- Carries a claw arm on the flank of a walking robot's front bracket.
- Datum: the vertical flank and its row of two M3 threads, 10 mm apart.
- The arm is a flat plate that lies level. Its underside is 8 mm below the row, and its two M3 holes, also 10 mm apart, are 10 mm out from the flank, straight across from the threads.
- The arm's screws take loose nuts from below.
- The floor is 22 mm below the row.
- Worst load: somebody holds the robot out level by this claw. That twists the part by 1.3 N m about the axis square to the flank, and bends it by 0.3 N m.
- Dry indoor use; 400 a year.

A level plate on a vertical flank needs one bend and no more. The part is an angle of 2 mm 5052 aluminium, laser-cut, with two 15 mm legs and 20 mm long. Each leg has two 3.2 mm holes, 10 mm from the outer face of the other leg. That puts the arm's underside 8 mm below the threads, as asked, and leaves 5 mm from every hole to the edge.

The twist is what counts. On a strip 20 mm wide and 2 mm thick, 1.3 N m gives 1300 / (20 x 2² / 3) = 49 MPa of shear, and the bending adds about 23 MPa. Yield is 193 MPa in tension, so 2 mm is enough and a gusset isn't needed.

The part is symmetrical about its middle, so one shape fits both flanks. Its lowest face stays 12 mm above the floor. The free corners are rounded to 2 mm.

CAD program (OpenSCAD, mm):

```openscad
// Arm angle. The flank lies on y = 0 and the lowest face on z = 0, so the row of threads is at z = 10.

$fn = 96;

T = 2;
BEND_R = 2;
HOLE = 3.2; // clearance for M3
GRID = 10;
CORNER = 2;
ANGLE_L = 20;
ANGLE_LEG = 15;
ANGLE_ROW = 10;

eps = 0.01;

// A bent section: its base on y = 0, with a flange rising on x = 0.
module section() {
    outer = BEND_R + T;
    intersection() {
        square(ANGLE_LEG);
        difference() {
            offset(r = outer) translate([outer, outer]) square(ANGLE_LEG);
            offset(r = BEND_R) translate([outer, outer]) square(ANGLE_LEG);
        }
    }
}

// The outline of one leg, with its free corners rounded.
module leg() {
    hull() {
        translate([-ANGLE_L / 2, -eps]) square([ANGLE_L, ANGLE_LEG / 2]);
        for (x = [-1, 1])
            translate([x * (ANGLE_L / 2 - CORNER), ANGLE_LEG - CORNER]) circle(CORNER);
    }
}

difference() {
    intersection() {
        rotate([90, 0, 90])
            linear_extrude(ANGLE_L + 2 * eps, center = true) section();
        for_base();
        rotate([90, 0, 0]) for_base();
    }
    for (turn = [0, 90], x = [-GRID / 2, GRID / 2])
        rotate([turn, 0, 0])
            translate([x, ANGLE_ROW, 0])
                cylinder(d = HOLE, h = 2 * (T + eps), center = true);
}

module for_base() {
    linear_extrude(2 * (ANGLE_LEG + eps), center = true) leg();
}
```
